Lower half of the case in which a drone's front camera tilts from level to 90° down. Datum: the tilt axis is x, with y forward and z up.
- Camera: housing 20 mm wide, never behind y −7.2 as it tilts. Trunnions reach x ±12.4: right 4.4 mm across, left 8 mm.
- Wheel on the right trunnion and pinion on the servo: x 12.4 to 15.4. Both slide on and mustn't creep off.
- Servo: case x −3.2 to 10.8, 6.2 mm deep, shaft at y −11.9, z −1.7; underside 3.4 mm below the shaft.
- The wheel's stop peg, 1.6 mm across and standing out to x 17.2, reaches y −4.0, z −2.3 with the camera level. It must stop there against 2 N.
- Upper half: meets this one at z 0. Screws of 1.7 mm: two from above at (±18.6, 3.4), one from below at (−10.4, −17).
- The body's chin lies behind y −19.9.
- 100,000 a year.

Splitting the case through the tilt axis makes each bearing two half rounds. The camera, gears and servo are then laid in from above, and the mould opens without a slide. ABS serves for a joint that turns slowly under a few grams. The bearings have 0.2 mm of play.

Two cheeks, reaching x ±23.4 and rounded 8.9 to 9.2 mm from the axis, stand either side of the camera. A box behind joins them and holds the servo. The slot between the cheeks is 20.8 mm wide and runs back to y −7.5, so the housing can swing down. Walls are 1.1 mm.

Ribs do the rest. Two carry the servo at its right height, and two more back it. Two in the right cheek end 0.4 mm outside the gears and keep them on their shafts. One of these stands under the wheel's peg and is the level stop, so the stop costs no extra piece.

Four tabs rise 1.3 mm into the upper half and line up the bearings before the screws go in.

CAD program (CadQuery, mm):

```python
"""Camera tray."""

import math
import cadquery as cq

SIDES = (1, -1)  # right, left
THIN = 1.1  # walls
RIB = 1.0
DRAFT = 1.0  # degrees
GLUE_GAP = 0.07  # a side
FAR = 90  # beyond every piece of the body
PILOT, CLEAR, BOSS, WELL = 1.35, 1.9, 3.6, 3.7
SHELF_Z = 32.4
TILT_Y = 70
TILT_Z = 23.5
TRUNNION_D = {1: 4.4, -1: 8}
CHEEK_X, CRADLE_Y, CRADLE_R, CRADLE_WEB = (10.4, 23.4), 50.2, SHELF_Z - TILT_Z, 62.5
GEAR_MODULE, PINION_TEETH, WHEEL_TEETH, GEAR_X, GEAR_W = 0.5, 20, 28, 12.4, 3
SERVO_DIP = 8  # the servo's shaft lies so many degrees under the tilt axis
SERVO_SIZE = (14, 6.2, 13.5)
SERVO_END = 3.4
SERVO_FACE = 10.8
CHEEK_SCREWS = [(s * 18.6, 73.4) for s in SIDES]
CRADLE_TAB = 1.3
TRAY_SCREW, CLAMP_SEAT, TILT_PEG = (-10.4, 53), 1.3, (4.6, 1.6, 30)  # the stop peg on the wheel: radius, diameter, angle under the horizontal


def polar(r, degrees, about=(0, 0)):
    return (about[0] + r * math.cos(math.radians(degrees)), about[1] + r * math.sin(math.radians(degrees)))


def lean(height, degrees=DRAFT):
    return abs(height) * math.tan(math.radians(degrees))


def cone(at, z0, z1, d0, d1):
    """An upright cone, d0 across at z0 and d1 at z1."""
    way = cq.Vector(0, 0, math.copysign(1, z1 - z0))
    return cq.Workplane(obj=cq.Solid.makeCone(d0 / 2, d1 / 2, abs(z1 - z0), cq.Vector(*at, z0), way))


def peg(at, tip, root, d, taper=0.6):
    """An upright boss or core pin, d across at its tip; it thickens toward its root."""
    return cone(at, tip, root, d, d + 2 * lean(root - tip, taper))


def rib(a, b, tip, root, t=RIB, taper=0.6):
    """An upright rib from a to b, t thick at its tip, standing on its wider root."""
    grow = 2 * lean(tip - root, taper)
    plane = cq.Plane(
        origin=((a[0] + b[0]) / 2, (a[1] + b[1]) / 2, root),
        xDir=(b[0] - a[0], b[1] - a[1], 0),
        normal=(0, 0, 1),
    )
    return cq.Workplane(plane).rect(math.dist(a, b) + grow, t + grow).extrude(tip - root, taper=taper)


def cradle_form(depth=0.0):
    """The tray's outside: two cheeks joined by a box."""
    back, r, top = CRADLE_Y - TILT_Y + depth, CRADLE_R - depth, 0.5 * bool(depth)
    half, gap, web = CHEEK_X[1] - depth, CHEEK_X[0] + depth, CRADLE_WEB - TILT_Y - depth
    foot = half - lean(r + 2, 1.5)
    sides = (
        cq.Workplane("XZ")
        .polyline([(-half, 1), (half, 1), (foot, -r - 1), (-foot, -r - 1)])
        .close()
        .extrude(FAR, both=True)
    )
    return (
        cq.Workplane("YZ")
        .moveTo(r + 0.3, top)
        .lineTo(back, top)
        .lineTo(back + lean(r), -r)
        .lineTo(0, -r)
        .tangentArcPoint((r + 0.3, top), relative=False)
        .close()
        .extrude(half + 1, both=True)
        .intersect(sides)
        .edges()
        .filter(lambda e: abs(e.Center().x) > half - 1 and e.Center().z < -3 and e.Center().y > back + 1)
        .fillet(3.2 - depth)
        .cut(rib((0, web), (0, FAR), 1, -r - 1, 2 * gap))
    )


def in_cradle(at):
    return (at[0], at[1] - TILT_Y)


SERVO_AXIS = polar(GEAR_MODULE * (PINION_TEETH + WHEEL_TEETH) / 2, 180 + SERVO_DIP)  # y, z
SERVO_BACK = SERVO_AXIS[0] - SERVO_SIZE[1] / 2
SERVO_RIBS = (SERVO_FACE - SERVO_SIZE[0] + 2, SERVO_FACE - 2)


def cradle_half():
    """What lid and tray share: the shell, the trunnions' bearings and the ribs behind the servo."""
    half = cradle_form().cut(cradle_form(THIN))
    for x in SERVO_RIBS:
        half = half.union(rib((x, CRADLE_Y - TILT_Y + 0.5), (x, SERVO_BACK - 0.16), 0, 0.5 - CRADLE_R, 1.3))
    for s, d in TRUNNION_D.items():
        half = half.cut(cq.Workplane("YZ").circle((d + 0.2) / 2).extrude(s * 13))
    return half


within, cheeks, middle = cradle_form(THIN / 2), [in_cradle(at) for at in CHEEK_SCREWS], in_cradle(TRAY_SCREW)
tray = cradle_half()

y, z = polar(TILT_PEG[0], 180 + TILT_PEG[2])  # the wheel's stop peg
inner = [peg(at, 0, -CRADLE_R, BOSS) for at in cheeks]
inner += [peg(middle, 0, -CRADLE_R, WELL + 1.7)]
inner += [rib((GEAR_X + GEAR_W + 0.4, y), (CHEEK_X[1], y), z - TILT_PEG[1] / 2 - 0.02, -CRADLE_R)]
inner += [rib(at, (math.copysign(CHEEK_X[1], at[0]), at[1]), -0.4, -CRADLE_R) for at in cheeks]
inner += [rib((GEAR_X + GEAR_W + 0.4, SERVO_AXIS[0]), (CHEEK_X[1], SERVO_AXIS[0]), -1.5, -CRADLE_R, 1.3)]  # keeps the pinion on its shaft, as the stop does the wheel
inner += [
    rib((x, SERVO_BACK - 0.6), (x, CRADLE_WEB - TILT_Y - 0.6), SERVO_AXIS[1] - SERVO_END - GLUE_GAP, -CRADLE_R, 1.1)
    for x in SERVO_RIBS
]  # the servo's seat
# tabs on the side walls, the back and the web locate the lid: the wall's inner face, and the way into the room
walls = [
    *(((s * (CHEEK_X[1] - THIN), -5), 90 + 90 * s) for s in SIDES),
    ((4, CRADLE_Y - TILT_Y + THIN), 90),
    ((-7, CRADLE_WEB - TILT_Y - THIN), 270),
]
inner += [rib(polar(-0.6, way, at), polar(CRADLE_TAB, way, at), 0, -CRADLE_R, CRADLE_TAB) for at, way in walls]
for solid in inner:
    tray = tray.union(solid.intersect(within))
for at, way in walls:
    tab = (
        cq.Workplane("XY", origin=(*polar(CRADLE_TAB / 2, way, at), 0))
        .rect(CRADLE_TAB - 0.1, CRADLE_TAB - 0.1)
        .extrude(CRADLE_TAB, taper=6)
    )
    tray = tray.union(tab)

# the cored holes for thread-forming screws, with their lead-in
for at in cheeks:
    tray = tray.cut(peg(at, -5.6, 0, PILOT - 0.05)).cut(cone(at, 0.1, -0.3, CLEAR, PILOT - 0.1))
tray = tray.cut(peg(middle, -CLAMP_SEAT, -CRADLE_R - 1, WELL - 0.2))
tray = tray.cut(cq.Workplane("XY", origin=(*middle, -3)).circle(CLEAR / 2).extrude(4))

result = tray
```
